The lower end of a lifting module's housing, 72 x 50 mm, must be closed and must catch the lift. Datum: centre line, back face (forward positive), end face.

- Housing threads M4: 29 to each side, 7 forward; 10 to each side, 26.5 forward.
- An 8 mm rod passes 13.5 forward. Its gland's flange, 23 mm across and 3 thick, stands proud of the end face and pushes down with 158 N.
- A slide 30 mm wide, its back 43 forward, passes through and needs 1 mm of room to each side to swing, as in the housing's channel.
- Absorber M12 x 1, 57 long with its lowest 2 plain, 22.5 left, 37.5 forward: stop face 43 above the end face, adjustable 20 upward, blow 600 N. The housing leaves a pocket above, 29 to 46 forward and out to 32.5 left, with a key hole in its side 11.5 up.
- A 6 mm plunger dips 10 below the end face, 22.5 right, 37.5 forward.
- The tool plate waits 15 below. 150 a year.

The absorber's long adjustment shapes this part. A 14 mm plate alone would lose its thread when the absorber rises 20 mm. So a post, 16 mm wide, stands 21 mm up into the housing's pocket, and M12 x 1 runs through all 35 mm. Raised fully, the absorber still holds by 13 mm. An M4 set screw in the post's flank, opposite the key hole, locks it.

Plate and post are milled from one piece of 6061-T6, so the 600 N go straight into the plate and its four sunk M4 screws. At 14 mm it clears the tool plate by 1 mm.

The slide gets a slot 32 mm wide, open to the front, with 1 mm to each side and 3 mm behind. A recess of 23.5 x 3 mm traps the gland's flange, with a 9 mm hole for the rod. A 13 mm hole lets the plunger dip in.

CAD program (FreeCAD, mm):

```python
"""Bottom cap. The origin is the brief's datum, but forward is -Y; left is -X and up is +Z.
HOUSING_Z and CAP_SET_Z count from a level 19 above the end face."""

import FreeCAD as App
import Part
from FreeCAD import Vector

X = Vector(1, 0, 0)
Z = Vector(0, 0, 1)
SIDES = (-1, 1)
G18 = 9.728  # pipe thread G1/8, ISO 228
THREAD = {3: (0.5, 2.5, 3.4, 6), 4: (0.7, 3.3, 4.5, 7.5), 5: (0.8, 4.2, 5.5, 9.5), 6: (1, 5, 6.6, 11), 8: (1.25, 6.8, 9, 15), G18: (0.907, 8.8), 10: (1, 9), 12: (1, 11), 16: (1, 15)}
SINK = {3: 4.5, 4: 4.5, 5: 5.5}  # usual depth of a counterbore
CORNER = 3.5  # inside corners of milled outlines
MODULE_W, MODULE_D, HOUSING_Z = 72, 50, (-19, 442)
Z_BORE_Y = -13.5
CHANNEL_W, CHANNEL_FLOOR = 32, -32  # the slot's width leaves the slide room to swing
POCKET_X = 32.5
STOP_X = 22.5
STOP_Y = -37.5
END_SCREWS = [(s * x, y) for s in SIDES for x, y in ((29, -7), (10, -26.5))]
BOTTOM_CAP_T = 14
CAP_POST_X, CAP_POST_H, CAP_SET_Z = POCKET_X - 0.5, 21, -7.5  # the lower absorber's long thread, which trims the stroke by 0 to 20
BLOCK_H = 13
BAR_BACK = CHANNEL_FLOOR - BLOCK_H
BAR_SHOULDER = 2
POST_D = 16
ROD_D = 8
GLAND_FLANGE = (23, 3)


def hole(shape, points, normal, d, depth):
    for p in points:
        shape = shape.cut(Part.makeCylinder(d / 2, depth, Vector(*p), normal * -1))
    return shape


def counterbored(shape, points, normal, size, depth, sink=None):
    shape = hole(shape, points, normal, THREAD[size][2], depth)
    return hole(shape, points, normal, THREAD[size][3], sink or SINK[size])


part = Part.makeBox(MODULE_W, MODULE_D, BOTTOM_CAP_T, Vector(-MODULE_W / 2, -MODULE_D, -BOTTOM_CAP_T))
channel_y = BAR_BACK + BAR_SHOULDER + 3
channel = Part.makeBox(CHANNEL_W, MODULE_D, BOTTOM_CAP_T, Vector(-CHANNEL_W / 2, channel_y - MODULE_D, -BOTTOM_CAP_T))
upright = [e for e in channel.Edges if e.BoundBox.ZLength > BOTTOM_CAP_T / 2]
part = part.cut(channel.makeFillet(CORNER, upright))

front, back = STOP_Y - POST_D / 2, STOP_Y + POST_D / 2
a = Vector(-STOP_X, front, 0)
b = Vector(-STOP_X, back, 0)
c = Vector(-CAP_POST_X, back, 0)
d = Vector(-CAP_POST_X, front, 0)
outline = Part.Wire([
    Part.Arc(a, Vector(-STOP_X + POST_D / 2, STOP_Y, 0), b).toShape(),
    Part.LineSegment(b, c).toShape(),
    Part.LineSegment(c, d).toShape(),
    Part.LineSegment(d, a).toShape(),
])
post = Part.Face(outline).extrude(Z * CAP_POST_H)
part = part.fuse(post).removeSplitter()

part = counterbored(part, [(x, y, -BOTTOM_CAP_T) for x, y in END_SCREWS], Z * -1, 4, BOTTOM_CAP_T)
part = hole(part, [(0, Z_BORE_Y, 0)], Z, ROD_D + 1, BOTTOM_CAP_T)
part = hole(part, [(0, Z_BORE_Y, 0)], Z, GLAND_FLANGE[0] + 0.5, GLAND_FLANGE[1])
part = hole(part, [(-STOP_X, STOP_Y, CAP_POST_H)], Z, 12, CAP_POST_H + BOTTOM_CAP_T)  # M12 x 1
part = hole(part, [(-CAP_POST_X, STOP_Y, CAP_SET_Z - HOUSING_Z[0])], X * -1, 4, CAP_POST_X - STOP_X)  # its set screw
part = hole(part, [(STOP_X, STOP_Y, 0)], Z, 13, BOTTOM_CAP_T)

result = part.removeSplitter()
Part.show(result)
```
